Each propeller of a toy quadcopter turns on a thin upright shaft, with a gear at the bottom and the propeller's adapter on top.

Requirements, with heights from the gear's underside:
- Gear: bore 1.42 mm, from 0 to 2.18 mm, pressed on. It runs against the lower bush.
- Two bronze bushes, bore 1.5 mm, at 2.3 to 4.3 and 14.8 to 16.8 mm. The shaft enters them from below, with the gear already on.
- Adapter: bore 1.38 mm, pressed on from 16.9 mm up. Its blind floor must stop on the shaft's end at 20.1 mm, which sets the end float.
- 6 mN·m at 6,500 rpm, with 0.56 N of lift pulling upward.
- In a crash, 20 N sideways at 30 mm.
- Damp grass and grit.
- Yearly need: 480,000.

The crash load decides the steel. From the middle of the upper bush the lever is 14.2 mm, so a 1.46 mm shaft sees 20 x 14.2 / 0.306 = 930 MPa. Stainless 420 hardened to about 48 HRC bears that and resists damp; left soft it would bend.

At this volume I head the blank from soft wire. The head, 2.3 mm across and 0.5 mm thick, stops the gear at its height and passes the propeller's lift into it. Both ends are knurled to carry the torque. The lower knurl is 1.5 mm over its crests, 0.08 mm over the gear's bore.

Everything above 2.1 mm is ground to 1.46 mm, the upper knurl too. That knurl then passes through the bushes, and still has 0.08 mm of grip in the adapter. The end is ground to length at 20.1 mm, because the float depends on it, and has a small lead-in.

CAD program (CadQuery, mm):

```python
"""Rotor shaft. Knurled at both ends, for the gear and the adapter, and hardened. All above the gear is ground, so that the upper knurl passes the bushes, and so is the end.
Heights here are above the floor that the craft stands on; the gear's underside, the brief's zero, is at GEAR_Z."""

import cadquery as cq

GEAR_Z = 42.2
SHAFT_D = 1.5
JOURNAL_D = 1.46
SHAFT_TOP_Z = 62.3
SHAFT_HEAD = (2.3, 0.5)
TOWER_Z = 44.5
JOURNAL_Z, SHAFT_LEAD = TOWER_Z - 0.2, (0.15, 0.3)

head, knurl, journal, low = SHAFT_HEAD[0] / 2, SHAFT_D / 2, JOURNAL_D / 2, JOURNAL_Z
result = (
    cq.Workplane("XZ")
    .polyline([(0, GEAR_Z - SHAFT_HEAD[1]), (head, GEAR_Z - SHAFT_HEAD[1]), (head, GEAR_Z), (knurl, GEAR_Z), (knurl, low), (journal, low),
               (journal, SHAFT_TOP_Z - SHAFT_LEAD[1]), (journal - SHAFT_LEAD[0], SHAFT_TOP_Z), (0, SHAFT_TOP_Z)])
    .close()
    .revolve(360, (0, 0), (0, 1))
)
```
